The cylinder block of an axial piston motor drives this shaft, which drives the sun gear of a gearbox.

Positions from the inner face of the ball bearing, positive toward the gearbox:
- Ball bearing 25 × 52 × 15 mm, from 0 to 15. It locates the shaft.
- Lip seal for 25 mm, from 17 to 24.
- Sun gear: a shank with a module 1 spline of 16 teeth, which plugs into the shaft's end from 22 to 39 and must be able to float.
- Cylinder block: inner spline, module 1.5, 16 teeth, from −47 to −29.
- Needle bearing, 20 mm bore, from −105 to −89, without an inner ring. A wall stands at −107.
- Load: 102 N m, and 5.9 kN sideways at −38, on the turning shaft.
- Up to 2,040 rpm, in hydraulic oil. 600 a year.

Bending decides this shaft, more than torque. The side force acts between two bearings 104.5 mm apart and gives about 152 N m at the cylinder block. So the outer spline keeps its full 27 mm from −77 to −23, with no step or clip groove near the load. On its 20.25 mm root the bending is about 186 MPa, and it reverses every turn. Hardened 42CrMo4 can take that.

The hob runs out over tapers at both ends of the spline, down to 20 mm. A 31 mm collar gives the ball bearing its shoulder. From there the shaft is 25 mm to its end, ground for bearing and seal alike.

The tail is hardened and ground to 19.97 mm as the needles' track. It stops 0.7 mm short of the wall, so only the ball bearing locates the shaft.

The sun gear's socket is broached 17 mm deep, with a 15 mm drilling beyond it for chips. The wall round it is 3.3 mm.

CAD program (build123d, mm):

```python
"""Motor shaft; z points toward the gearbox, and the ball bearing's inner face is at z = 1."""

from collections import namedtuple
from functools import cache
from math import acos, cos, degrees, pi, radians, sin, tan
from build123d import *

Drilling = namedtuple("Drilling", "at along d depth tap ream seat sink flat", defaults=(None, False, None, None, False))
Gear = namedtuple("Gear", "module teeth shift")
UP = (0, 0, 1)
DOWN = (0, 0, -1)
DRILL_POINT, LEAD_IN, REAM_STOCK, REAM_RUN_ON = 118, 0.5, 0.3, 1


def polar(radius, angle):
    return radius * cos(radians(angle)), radius * sin(radians(angle))


SPINDLE_END = 41
MOTOR_SPLINE, SUN_SPLINE, BACKLASH, SPLINE_PLAY = Gear(1.5, 16, 0), Gear(1, 16, 0), 0.15, 0.1
SOCKET_DEPTH = 17
PISTON_PLAY = 0.03
SHAFT_BEARING_Z = 1
B6205 = (25, 52, 15)
NK2016 = (20, 28, 16)
TAIL_BEARING_Z = -104
TAIL_FLOOR, TAIL_PLAY = TAIL_BEARING_Z - 2, 0.7
SHAFT_NECK, SHAFT_COLLAR, SHAFT_COLLAR_Z, SPLINE_START, SPLINE_END, SHAFT_TAPER = 20, 31, -1, -76, -22, 5  # the hob runs out over the necks


def chamfered(outline):
    """The (radius, z) corners of a turned outline, which is given as (diameter, z) or (diameter, z, chamfer)."""
    points, corners = [Vector(p[0] / 2, p[1]) for p in outline], []
    for k, (here, given) in enumerate(zip(points, outline)):
        if len(given) > 2:
            corners += [here + (other - here).normalized() * given[2] for other in (points[k - 1], points[(k + 1) % len(points)])]
        else:
            corners.append(here)
    return [(p.X, p.Y) for p in corners]


def half_section(outline):
    with BuildSketch(Plane.XZ) as section:
        with BuildLine():
            Polyline(*chamfered(outline), close=True)
        make_face()
    return section.sketch


def drilled(holes):
    """What the drills, taps and reamers take away. Threads are plain, at the major diameter."""
    cutters = []
    for h in holes:
        top, wall = 0, []
        if h.seat:
            wall, top = [(h.seat[0], 0), (h.seat[0], h.seat[1])], h.seat[1]
        mouth = h.tap[0] if h.tap else h.d
        sink = h.sink or (mouth + 2 * LEAD_IN if (h.tap or h.ream) and not h.seat else mouth)
        wall += [(sink, top), (mouth, top + (sink - mouth) / 2)] if sink > mouth else [(mouth, top)]
        if h.tap:
            wall += [(mouth, h.tap[2]), (h.d, h.tap[2])]
        wall.append((h.d, h.depth))
        if h.ream:
            wall += [(h.d - REAM_STOCK, h.depth), (h.d - REAM_STOCK, h.depth + REAM_RUN_ON)]
        d, end = wall[-1]
        wall.append((0, end if h.flat else end + d / 2 / tan(radians(DRILL_POINT / 2))))
        with BuildPart() as cutter:
            revolve(half_section([(0, 0), *wall]), Axis.Z)
        cutters.append(Plane(h.at, z_dir=h.along) * cutter.part)
    return cutters


def tip_d(gear):
    return gear.module * (gear.teeth + 2 + 2 * gear.shift)


def root_d(gear):
    return gear.module * (gear.teeth - 2.5 + 2 * gear.shift)


def socket_size(spline):
    """Smallest and largest diameter of the broached hole for a spline."""
    return spline.module * (spline.teeth - 1), tip_d(spline) + spline.module / 3


def half_tooth(gear, r, thinner):
    """Half the angle that a 20 degree involute tooth covers at radius r."""
    pitch_r, alpha = gear.module * gear.teeth / 2, radians(20)
    beta = acos(min(pitch_r * cos(alpha) / r, 1))
    return degrees((gear.module * (pi / 2 + 2 * gear.shift * tan(alpha)) - thinner) / (2 * pitch_r) + tan(alpha) - alpha - tan(beta) + beta)


@cache
def toothed(gear, thinner, low_d=None, high_d=None):
    """Outline of a gear, with a tooth on +x; with its two diameters given, the hole of an inner gear."""
    low, high = (low_d or root_d(gear)) / 2, (high_d or tip_d(gear)) / 2
    start = low if low_d else low + 0.6 * gear.module
    step, middle = 360 / gear.teeth, (start + high) / 2
    foot = half_tooth(gear, start, thinner) + (0 if low_d else degrees(0.25 * gear.module / low))
    with BuildSketch() as outline:
        with BuildLine():
            for at in (k * step for k in range(gear.teeth)):
                for way in (1, -1):
                    ThreePointArc(*[polar(r, at + way * half_tooth(gear, r, thinner)) for r in (start, middle, high)])
                    if not low_d:
                        knee = low + 0.18 * gear.module
                        ThreePointArc(polar(low, at + way * foot), polar(knee, at + way * (foot - degrees(0.19 * gear.module / low))), polar(start, at + way * half_tooth(gear, start, thinner)))
                ThreePointArc(*[polar(high, at + way * half_tooth(gear, high, thinner)) for way in (-1, 0, 1)])
                ThreePointArc(*[polar(low, at + a) for a in (foot, step / 2, step - foot)])
        make_face()
    return outline.sketch


SOCKET_Z = SPINDLE_END - 1 - SOCKET_DEPTH
SHAFT_END = SOCKET_Z + SOCKET_DEPTH
TAIL_FIT, TAIL_END = NK2016[0] - PISTON_PLAY, TAIL_FLOOR + TAIL_PLAY
MOTOR_SHAFT = [
    (0, TAIL_END), (TAIL_FIT, TAIL_END, LEAD_IN), (TAIL_FIT, SPLINE_START - SHAFT_TAPER), (tip_d(MOTOR_SPLINE), SPLINE_START), (tip_d(MOTOR_SPLINE), SPLINE_END), (SHAFT_NECK, SPLINE_END + SHAFT_TAPER),
    (SHAFT_NECK, SHAFT_COLLAR_Z - SHAFT_TAPER), (SHAFT_COLLAR, SHAFT_COLLAR_Z), (SHAFT_COLLAR, SHAFT_BEARING_Z), (B6205[0], SHAFT_BEARING_Z), (B6205[0], SHAFT_END, 1), (0, SHAFT_END)]
SHAFT_HOLES = [Drilling((0, 0, SHAFT_END), DOWN, socket_size(SUN_SPLINE)[0], SOCKET_DEPTH + 4)]
SHAFT_HOLE = (SUN_SPLINE, -SPLINE_PLAY, *socket_size(SUN_SPLINE))


def tooth_gaps(gear, start, end, thinner=BACKLASH):
    """What the hob takes away between start and end."""
    with BuildPart() as gaps:
        with BuildSketch(Plane.XY.offset(start)):
            Circle(tip_d(gear) / 2 + 1)
            add(toothed(gear, thinner, None, tip_d(gear) + 0.2), mode=Mode.SUBTRACT)
        extrude(amount=end - start)
    return gaps.part


with BuildPart() as shaft:
    revolve(half_section(MOTOR_SHAFT), Axis.Z)
    add([tooth_gaps(MOTOR_SPLINE, SPLINE_START - SHAFT_TAPER, SPLINE_END + SHAFT_TAPER, 0), *drilled(SHAFT_HOLES)], mode=Mode.SUBTRACT)
    extrude(Pos(0, 0, SOCKET_Z) * toothed(*SHAFT_HOLE), SOCKET_DEPTH, dir=UP, mode=Mode.SUBTRACT)

result = shaft.part
```
